A floor-standing balancer arm needs a foot that passes its loads into a concrete floor. A 194 mm steel column with a 6 mm wall is welded upright at the centre, braced by four 8 mm gussets on the two centre lines that reach 287 mm from the axis; four M20 anchors stand on a 520 mm square parallel to those lines. The arm slews all round, so a tilting moment of 4.0 kN m can come from any side, with about 5 kN of weight; the foot must stay within 700 mm square, water must not collect in the column, and 120 are needed a year.

The foot must spread 4.0 kN m over four anchors. A 620 mm square reaches 50 mm past them, so with the far edge as pivot each of two anchors pulls 4.0 kN m / 0.57 m / 2 = 3.5 kN. Tilting over a corner is worse: the opposite anchor stands 0.80 m from that corner and, if it holds alone, pulls 4.0 kN m / 0.80 m = 5.0 kN.

That pull bends the corner about the column: 5.0 kN × 271 mm on a strip 300 mm wide and 19.05 mm thick gives about 75 MPa. Mild steel S235 is enough, and it welds readily to column and gussets.

The plate is laser-cut in one pass, with every hole, and painted after welding. The anchor holes are 22 mm, which leaves 1 mm all round for anchors set slightly out of place. A 160 mm hole in the middle drains the column. It is smaller than the tube's 182 mm bore, so the tube's wall still stands wholly on plate. The hole opens on to the concrete, so the grout or packing under the plate must leave a channel from the hole to the plate's edge, or the water stays there. The outer corners are rounded to 20 mm.

CAD program (FreeCAD, mm):

```python
"""Base plate."""

import FreeCAD as App
import Part
from FreeCAD import Vector

plate_19 = 19.05
clear = {4: 4.5, 5: 5.5, 6: 6.6, 8: 9, 10: 11, 12: 13.5, 14: 15.5, 16: 17.5, 20: 22}
base_side, anchor_pitch, drain_d = 620, 520, 160


def square_of(side):
    return [(x * side / 2, y * side / 2) for x in (-1, 1) for y in (-1, 1)]


plate = Part.makeBox(base_side, base_side, plate_19, Vector(-base_side / 2, -base_side / 2, 0))
corners = [e for e in plate.Edges if e.BoundBox.ZLength > plate_19 / 2]
plate = plate.makeFillet(20, corners)

holes = [Part.makeCylinder(clear[20] / 2, plate_19 + 2, Vector(x, y, -1)) for x, y in square_of(anchor_pitch)]
holes.append(Part.makeCylinder(drain_d / 2, plate_19 + 2, Vector(0, 0, -1)))  # drains the column
plate = plate.cut(holes)

result = plate
Part.show(result)
```
